- This partition in a flameproof motor carries the rear bearing and the holding brake, and its rim is part of the outer wall. Datum: its front face, on the shaft axis.
- Ahead: housing, 137 square with notched corners, bore 126. Behind: bore 104. Both take a 20 mm spigot, have a 2.2 mm lead-in for its O-ring at the mouth, and must be flame-tight.
- Bearing 52 x 15, rear face 10 mm behind the datum, where the brake body clamps it. It locates the shaft: 300 N forward, 20 N rearward, 200 N radial.
- Brake: 15 Nm, four ears reaching 95.9 mm across, M3 screws on an 89 circle at 45°.
- Five leads, up to 3 mm thick, pass at radius 44.5 on the far side, in a 0.4 mm sleeve that lines their slot and keeps them off its edges. A lead duct needs M3 threads at the same radius, 27° to each side.
- M6 screws pass at (±61.5, ±39) and (±39, ±61.5), a 4 mm dowel at (48, -48).
- Windings end 21 mm ahead.
- 10 bar; 1,500 a year.

The brake's gap depends on the bearing standing square and flush with the brake's seat. Bearing seat, brake seat and rear spigot are therefore turned in one clamping, on an A356 gravity die casting.

The seat is 15.3 mm deep. A 0.3 mm shim, picked at assembly, brings the bearing flush. The 300 N forward thrust goes through that shim into a 4 mm lip.

Two spigots point opposite ways, each with 15.5 mm of plain length, 0.08 mm play and an O-ring groove. The rear one is bored to 96 mm, which centres the brake's ears with 0.05 mm to spare at each. The lead-ins of the mating bores take 2.2 mm of the plain length, which leaves 15.5 - 2.2 = 13.3 mm of flame path; group IIB asks for 12.5 mm here.

Between hub and spigots the web is 8 mm thick, enough thread for the M3 screws. At 15 Nm each brake screw sees only 15 / (4 x 0.0445) = 84 N. A curved slot 6 mm wide lets the leads through side by side. The rim is cast 2 mm proud of the housing all round, which hides the mismatch of a raw casting.

The model, in build123d:

```python
"""Bearing shield. The front face is z = 0; z points forward, y up and x to the far side."""

from functools import cache
from math import cos, radians, sin, tan
from build123d import *

DRAFT = 2                      # gravity die castings
EDGE = 0.5
LEAD_IN = 1
SPIGOT_L, FLAME_PLAY = 20, 0.08              # fixed flame paths to IEC 60079-1, group IIB
FLAME_L = 15.5
GROOVE_W = 2.7
GROOVE_DEPTH = 1.5
CLEAR = {3: 3.4, 4: 4.5, 5: 5.5, 6: 6.6}
HOUSING_W = 137
FLAT_W = 92
NOTCH_W = 112
CORNER_R = 2
REAR_BORE = 126
TIE_A = 61.5
TIE_B = 39
TIES = [(sx * a, sy * b) for a, b in ((TIE_A, TIE_B), (TIE_B, TIE_A)) for sy in (-1, 1) for sx in (-1, 1)]
DOWEL_D = 4
DOWEL_AT = (48, -48)
SHIELD_T = 10
CAST_PROUD = 2
REAR_BEARING = (25, 52, 15)    # 6205, the locating bearing, in an H7 seat
BEARING_SHIM = (42, 51.9, 0.3)               # DIN 988, picked to bring the bearing flush, which sets the brake's gap
SHIELD_POCKET_D, SHIELD_WEB, SHIELD_HUB_D, SHIELD_LIP_T, SHIELD_LIP_D = 117, 8, 61, 4, 45
BRAKE_BORE, BRAKE_ROOM_D = 104, 96           # the rear spigot
LEAD_R = 44.5
LEAD_SLOT_W = 6
LEAD_SLOT_ARC = 28
FOOT_ANGLE = 27
BRAKE_CIRCLE = 89


def polar(r, angle):
    return r * cos(radians(angle)), r * sin(radians(angle))


def circle_of(d, count, start=0):
    return [polar(d / 2, start + 360 * k / count) for k in range(count)]


def lean(height, draft=DRAFT):
    return height * tan(radians(draft))


def chamfered(points):
    """Corners (r, z); a third number chamfers that corner."""
    out = []
    for k, (r, z, *size) in enumerate(points):
        if not size:
            out.append((r, z))
            continue
        for other in (points[k - 1], points[(k + 1) % len(points)]):
            way = Vector(other[0] - r, other[1] - z).normalized() * size[0]
            out.append((r + way.X, z + way.Y))
    return out


def half_section(points, rounds=(), radius=0):
    """The section of a round piece, to be revolved about z; rounds lists the corners that are filleted."""
    with BuildSketch(Plane.XZ) as section:
        with BuildLine():
            Polyline(*chamfered(points), close=True)
        make_face()
        if rounds:
            fillet([section.vertices().sort_by_distance((*corner, 0))[0] for corner in rounds], radius)
    return section.sketch


def spigot(bore, root, way):
    """The outside of a flame-path spigot from its root to its tip, with the O-ring's groove beyond the plain length."""
    r = (bore - FLAME_PLAY) / 2
    near, far = root + way * FLAME_L, root + way * (FLAME_L + GROOVE_W)
    return [(r, root), (r, near), (r - GROOVE_DEPTH, near), (r - GROOVE_DEPTH, far), (r, far), (r, root + way * SPIGOT_L, LEAD_IN)]


def housing_corners(grow=0):
    half, flat, notch = HOUSING_W / 2 + grow, FLAT_W / 2 + grow, NOTCH_W / 2 + grow / 2
    quarter = [(half, flat), (notch, flat), (flat, notch), (flat, half)]
    return [p for c, s in ((1, 0), (0, 1), (-1, 0), (0, -1)) for p in [(c * x - s * y, s * x + c * y) for x, y in quarter]]


def housing_outline(plane, grow=0):
    """A square with its corners notched for the mounting bolts."""
    with BuildSketch(plane) as outline:
        Polygon(*housing_corners(grow), align=None)
        fillet(outline.vertices(), CORNER_R + grow)
    return outline.sketch


SHIELD_SEAT_Z = REAR_BEARING[2] + BEARING_SHIM[2] - SHIELD_T
SHIELD_FLOOR = SHIELD_WEB - SHIELD_T
SHIELD_HUB_TOP = SHIELD_SEAT_Z + SHIELD_LIP_T
SHIELD_REAR = [(BRAKE_ROOM_D / 2, -SHIELD_T - SPIGOT_L, EDGE), (BRAKE_ROOM_D / 2, -SHIELD_T), (REAR_BEARING[1] / 2, -SHIELD_T, EDGE),
               (REAR_BEARING[1] / 2, SHIELD_SEAT_Z), (SHIELD_LIP_D / 2, SHIELD_SEAT_Z), (SHIELD_LIP_D / 2, SHIELD_HUB_TOP)]
SHIELD_POCKET = [(SHIELD_HUB_D / 2, SHIELD_HUB_TOP), (SHIELD_HUB_D / 2 + lean(SHIELD_HUB_TOP - SHIELD_FLOOR), SHIELD_FLOOR),
                 (SHIELD_POCKET_D / 2 - lean(SPIGOT_L - SHIELD_FLOOR), SHIELD_FLOOR), (SHIELD_POCKET_D / 2, SPIGOT_L)]
SHIELD_SPIGOTS = spigot(REAR_BORE, 0, 1), spigot(BRAKE_BORE, -SHIELD_T, -1)
BRAKE_SCREWS = circle_of(BRAKE_CIRCLE, 4, 45)
DUCT_SCREWS = [polar(LEAD_R, way * FOOT_ANGLE) for way in (-1, 1)]


def lead_slot(less=0):
    with BuildSketch() as slot:
        SlotArc(Edge.make_circle(LEAD_R, start_angle=0, end_angle=LEAD_SLOT_ARC), LEAD_SLOT_W - 2 * less, rotation=-LEAD_SLOT_ARC / 2)
    return slot.sketch


@cache
def shield_skin():
    with BuildPart() as skin:
        extrude(housing_outline(Plane.XY, CAST_PROUD), -SHIELD_T, taper=DRAFT)
    return skin.part


with BuildPart() as shield:
    add(shield_skin())
    Hole(REAR_BORE / 2 - 1)
    front, rear = SHIELD_SPIGOTS
    revolve(half_section([*SHIELD_REAR, *SHIELD_POCKET, *front[::-1], (front[0][0], -SHIELD_T), *rear], SHIELD_POCKET[:3], 2), Axis.Z)
    extrude(lead_slot(), SHIELD_T, dir=(0, 0, -1), mode=Mode.SUBTRACT)
    with Locations(*BRAKE_SCREWS, *DUCT_SCREWS):
        Hole(3 / 2)
    with Locations(*TIES):
        Hole(CLEAR[6] / 2)
    with Locations(DOWEL_AT):
        Hole(DOWEL_D / 2)

result = shield.part
```
